Design the screw that lifts melted chocolate up a fountain's tube. It turns clockwise seen from above, at about 133 rpm, and takes up to 0.3 N·m.

Set zero 12 mm below the top end of the drive shaft. The shaft is 5.95 mm across, with a cross pin 2 mm thick and 12 mm long at 3 mm. A fixed flange ends 0.4 mm below zero. The still tube around the screw has a 36.8 mm bore from 6.5 to 180 mm; above it a cup, 38.4 mm or more inside, has its rim at 199.5 mm. There is no bearing at the top.

The user drops the screw on the shaft and pulls it off by hand, then washes it in hot water. Chocolate runs at 42 °C and up to 8 Pa·s. One per fountain, 50,000 a year.

Clockwise rotation with the chocolate held back by the tube calls for a right-hand flight. It is 35 mm across, which leaves 0.9 mm to the tube; with no top bearing, the tube guides it. The pitch is 31 mm and the core 12 mm, so about six turns fill the 192 mm length and carry chocolate into the cup.

PP suits food, hot water and rubbing on the tube. A solid 12 mm core would sink as it cools, so this piece is moulded over a finned PP rod and covers it with 2 mm, except at the spacers that centre it. The mould parts lengthwise. Webs at the flight fill the places that its halves could not reach, and the flight thins from about 3.4 mm at the core to 1.6 mm at its edge.

The socket is 12 mm deep and rests on the shaft's end. A 2.4 mm slot drops over the pin and runs out at both sides. Each pin end presses with 0.3 / (2 × 0.0045) = 33 N, about 6 MPa.

CAD program (FreeCAD, mm):

```python
"""Auger."""

from math import radians, tan

import FreeCAD as App
import Part
from FreeCAD import Vector

DRAFT = 1
Z_TOWER = 125
AUGER_L, AUGER_D, CORE_D, PITCH, FLIGHT_ROOT, FLIGHT_TIP, TOP_TRIM = 192, 35, 12, 31, 3.6, 1.4, 10
WEB_X, SOCKET_DEPTH, FIN_ROOT, FIN_TIP, ROD_COVER, SPACER_L, SPACERS_FROM = 6.5, 12, 2.6, 1.8, 2, 4, (2, 12, 21)
SHAFT_D = 6
Z_CROSS_PIN = Z_TOWER + 3
CROSS_PIN_D = 2


def turned(part, angle, z=0):
    return part.rotated(Vector(0, 0, 0), Vector(0, 0, 1), angle).translated(Vector(0, 0, z))


def polygon(points):
    """A flat face with the given corners."""
    return Part.Face(Part.makePolygon(points + points[:1]))


def drafted(points, along, draft):
    """A convex polygon extruded along its normal, with all its sides leaning inwards."""
    inset = along.Length * tan(radians(draft))
    before, after = points[-1:] + points[:-1], points[1:] + points[:1]
    tips = []
    for p, q, s in zip(before, points, after):
        a, b = (q - p).normalize(), (s - q).normalize()
        tips.append(q + along + (b - a) * (inset / a.cross(b).Length))
    faces = [polygon(points), polygon(tips)]
    for i in range(len(points)):
        faces.append(polygon([points[i - 1], points[i], tips[i], tips[i - 1]]))
    return Part.makeSolid(Part.Shell(faces))


def peg(d, height, draft=DRAFT):
    """A drafted boss or core pin from z = 0 to height, d across at its tip."""
    return Part.makeCone(d / 2 + height * tan(radians(draft)), d / 2, height)


def helical(section, turns):
    """A section of (radius, height) swept from +x along the auger's helix."""
    path = Part.makeHelix(PITCH, PITCH * turns, AUGER_D / 2)
    points = [Vector(x, 0, z) for x, z in section]
    profile = Part.makePolygon(points + points[:1])
    return Part.Wire(path).makePipeShell([profile], True, True)


def half_turns():
    """The places where the flight crosses the x axis, as (angle, z)."""
    return [(180 * (k + 1), PITCH * (k / 2 + 0.25)) for k in range(round(2 * AUGER_L / PITCH) + 1)]


def under_flight():
    """What lies under the middle of the flight in the quarter turn before +x."""
    section = [(4, 0), (AUGER_D / 2 + 4, 0), (AUGER_D / 2 + 4, -14), (4, -14)]
    return turned(helical(section, 0.4), -120, -PITCH / 3)


def auger_socket():
    """The room for the shaft and its cross pin; the slot runs out through the flight's web, so the pin's ends are free"""
    x, y = (CORE_D + 2) / 2, (CROSS_PIN_D + 0.4) / 2
    slot = drafted(
        [Vector(-x, -y, 0), Vector(x, -y, 0), Vector(x, y, 0), Vector(-x, y, 0)],
        Vector(0, 0, Z_CROSS_PIN - Z_TOWER + 1.5),
        DRAFT,
    )
    return slot.fuse(peg(SHAFT_D + 0.15, SOCKET_DEPTH, 0.6))


def fin(length):
    """A tapering fin towards +x that ends just outside the core."""
    x = CORE_D / 2 + 0.5
    return polygon([
        Vector(0, -FIN_ROOT / 2, 0),
        Vector(x, -FIN_TIP / 2, 0),
        Vector(x, FIN_TIP / 2, 0),
        Vector(0, FIN_ROOT / 2, 0),
    ]).extrude(Vector(0, 0, length))


def make_auger_rod():
    # The core is too thick for one shot, so this finned rod of the same black PP is moulded first, and fuses with the rest
    length = AUGER_L - SOCKET_DEPTH - ROD_COVER
    rod = fin(length).multiFuse([turned(fin(length), 90 * k) for k in range(1, 4)])
    # the cylinder's seam is turned away from the fins
    rod = rod.common(turned(Part.makeCylinder(CORE_D / 2 - ROD_COVER, length), 45))
    rod = rod.translated(Vector(0, 0, SOCKET_DEPTH))
    spacers = []
    for quarter in (first + k for first in SPACERS_FROM for k in range(4)):  # between the turns, spacers centre it in the second mould
        spacers.append(turned(fin(SPACER_L), 90 * (quarter - 1), PITCH * quarter / 4 - SPACER_L / 2))
    return rod.multiFuse(spacers).removeSplitter()


hollow = True

r, root, tip = AUGER_D / 2, FLIGHT_ROOT / 2, FLIGHT_TIP / 2
low = -PITCH / 4 - tip
web = drafted(  # fills what the core hides from the mould
    [Vector(0, 0, low - 0.1), Vector(WEB_X + 1, 0, low + 2), Vector(WEB_X + 1, 0, 0), Vector(0, 0, 0)],
    Vector(0, -r - 0.5, 0),
    0.6,
)
web = web.common(
    polygon([
        Vector(0, 0, 1),
        Vector(WEB_X, 0, 1),
        Vector(WEB_X + 0.4, -r - 1, 1),
        Vector(0, -r - 1, 1),
    ]).extrude(Vector(0, 0, -PITCH / 2))
)
web = web.common(under_flight())
# The blade is swept too far at both ends, and cut to a half turn with flat ends at x = 0
blade = turned(helical([(5, -root), (r + 1, -tip), (r + 1, tip), (5, root)], 0.6), -108, -0.3 * PITCH)
blade = blade.common(Part.makeBox(AUGER_D, 2 * AUGER_D, PITCH, Vector(0, -AUGER_D, -PITCH / 2)))
blade = blade.fuse(web).fuse(web.rotated(Vector(0, 0, 0), Vector(1, 0, 0), 180))
flight = [turned(blade, angle, z) for angle, z in half_turns()]

# The core starts out too long, and is cut to length together with the flight
core = Part.makeCylinder(CORE_D / 2, AUGER_L + 2 * PITCH, Vector(0, 0, -PITCH))
auger = core.multiFuse(flight, 0.001).common(Part.makeCylinder(r, AUGER_L))
z = AUGER_L - PITCH / 3
auger = auger.cut(
    polygon([
        Vector(-TOP_TRIM - 0.5, -r, z),
        Vector(-TOP_TRIM + 0.5, r, z),
        Vector(-AUGER_D, r, z),
        Vector(-AUGER_D, -r, z),
    ]).extrude(Vector(0, 0, 2 * PITCH / 3))
)
if hollow:
    auger = auger.cut(auger_socket()).cut(make_auger_rod())

result = auger
Part.show(result)
```
